- Connects a rack's liquid supply pipe to an aluminium manifold behind a server.
- Datum: the manifold's rear face, where the wall is 6 mm thick with an 18 mm hole.
- An upper chamber overhangs this face by 45 mm. Its underside is 26 mm above the hole's axis, and the pipe clamp must be fitted clear of it.
- Pipe end: 3/4 in ASME BPE clamp ferrule, 25 mm flange, 15.75 mm bore, with the standard gasket groove.
- Insulating fluid at 0.2 bar, 1.4 l/min.
- The joint to the manifold is permanent and leak-tight.
- Number: 2,000 a year.

The overhang decides the length. At 75 mm the clamp face stands 30 mm beyond the upper chamber, so the clamp closes in free space.

The port is turned in one piece from 6063-T6 bar, an alloy that can be welded to the aluminium manifold. A 17.9 mm spigot, 6 mm long, fills the wall's hole and centres the port. The 19 mm tube behind it forms a shoulder that sits on the face and gives the weld its corner.

The far end follows the ferrule standard: a 25 mm flange, 3 mm thick at its rim, with a back sloped at about 20 degrees for the clamp. A half-round groove, 1 mm deep on a 20.3 mm circle, locates the gasket.

The bore stays 15.75 mm throughout, like the pipe's, so there is no step to trap dirt. The tube's wall is then 1.6 mm, ample for 0.2 bar. The liquid moves at only 0.12 m/s.

CAD program (OpenSCAD, mm):

```openscad
// Liquid port.

$fn = 96;

MANIFOLD_WALL = 6;

// ASME BPE clamp ferrule, 3/4 in
tube = 19;
bore = 15.75;
flange = 25;
length = 75;
spigot = MANIFOLD_WALL;
groove = [20.3, 1];  // diameter of the centre line, radius of the section

// A body of revolution about z, from (diameter, z) corners.
module turned(profile) {
    rotate_extrude()
        polygon([for (p = profile) [p[0] / 2, p[1]]]);
}

ferrule_outside = [
    [tube - 1.1, -spigot],
    [tube - 1.1, 0],
    [tube, 0],
    [tube, length - 3 - 0.18 * (flange - tube)],
    [flange, length - 3],
    [flange, length]
];

module body() {
    turned(concat([[bore, -spigot]], ferrule_outside, [[bore, length]]));
}

module groove() {
    rotate_extrude()
        translate([groove[0] / 2, length])
            circle(r = groove[1]);
}

difference() {
    body();
    groove();
}
```
